- Joins a lift cylinder's rod to a carriage that runs on its own guides, without forcing the two into line.
- Datum: cylinder axis, top of the carriage's slide plate z = 0.
- Slide plate: 12 mm thick, 17 mm hole, with a pocket in its top 4 mm deep, 20 mm across x and reaching 12 mm to +y.
- Carriage body: lies on the plate, 12 mm thick there, 17 mm hole.
- Rod: M10 x 1.25 thread, 20 mm long, from above. It must not unscrew.
- A rail passes below, its top at z = -18.
- Load: 483 N either way, with about 0.5 mm of sideways float.
- 300 a year.

The rod's line and the carriage's guides never agree exactly, so the coupler is trapped but loose. It is a 16 mm sleeve in 17 mm holes, with a 23 mm flange caught between plate and carriage. The flange is 3.9 mm thick in a 4 mm pocket, which leaves only 0.1 mm of lost motion in the lift.

Two flats, 19 mm apart, stop it turning in the 20 mm pocket while the rod is screwed in and afterwards. They don't hold the rod, which can turn in its cylinder and unscrew, so its thread goes in with medium threadlocker. The flange bears on about 150 mm², so 483 N gives 3.2 N/mm².

The sleeve is 26 mm long and takes the whole rod thread. Its lower end stays 2 mm inside the plate, clear of the rail. Free-cutting steel is turned and tapped through, then the flats are milled.

The part in build123d (millimetres):

```python
"""Rod coupler."""

from collections import namedtuple
from build123d import *

Z = Vector(0, 0, 1)
STANDING = (Align.CENTER, Align.CENTER, Align.MIN)
G18 = 9.73
LEAD_IN = 0.5  # chamfer round the sleeve's ends
COUPLER_D = 16
COUPLER_LONG = 26
COUPLER_FLANGE = 23
COUPLER_FLATS = 19
COUPLER_RIM = 4
Air = namedtuple("Air", "bore stroke tube cap cap_long length nose nose_pitch nose_long rod neck thread thread_long port")
LIFT_AIR = Air(32, 80, 34, 37, 24, 165, 24, 2, 20, 12, 2, 10, 20, G18)


def facing(at, way, across=None):
    """A place whose z points along way."""
    return Plane(Vector(at), x_dir=across, z_dir=way).location


def boss(d, at, way, length, mode=Mode.ADD):
    with Locations(facing(at, way)):
        Cylinder(d / 2, length, align=STANDING, mode=mode)


def bore(d, at, way, depth, lead_in=0):
    """A flat-bottomed or through hole."""
    boss(d, at, way, depth, Mode.SUBTRACT)
    if lead_in:
        with Locations(facing(at, way)):
            Cone(d / 2 + lead_in, d / 2, lead_in, align=STANDING, mode=Mode.SUBTRACT)


COUPLER_BELOW, COUPLER_COLLAR = 10, COUPLER_RIM - 0.1

with BuildPart() as coupler:
    boss(COUPLER_D, (0, 0, -COUPLER_BELOW), Z, COUPLER_LONG)
    chamfer(coupler.edges().filter_by(GeomType.CIRCLE), LEAD_IN)
    with BuildSketch():
        Circle(COUPLER_FLANGE / 2)
        Rectangle(COUPLER_FLATS, COUPLER_FLANGE, mode=Mode.INTERSECT)
    extrude(amount=-COUPLER_COLLAR)
    bore(LIFT_AIR.thread, (0, 0, -COUPLER_BELOW), Z, COUPLER_LONG)

result = coupler.part
```
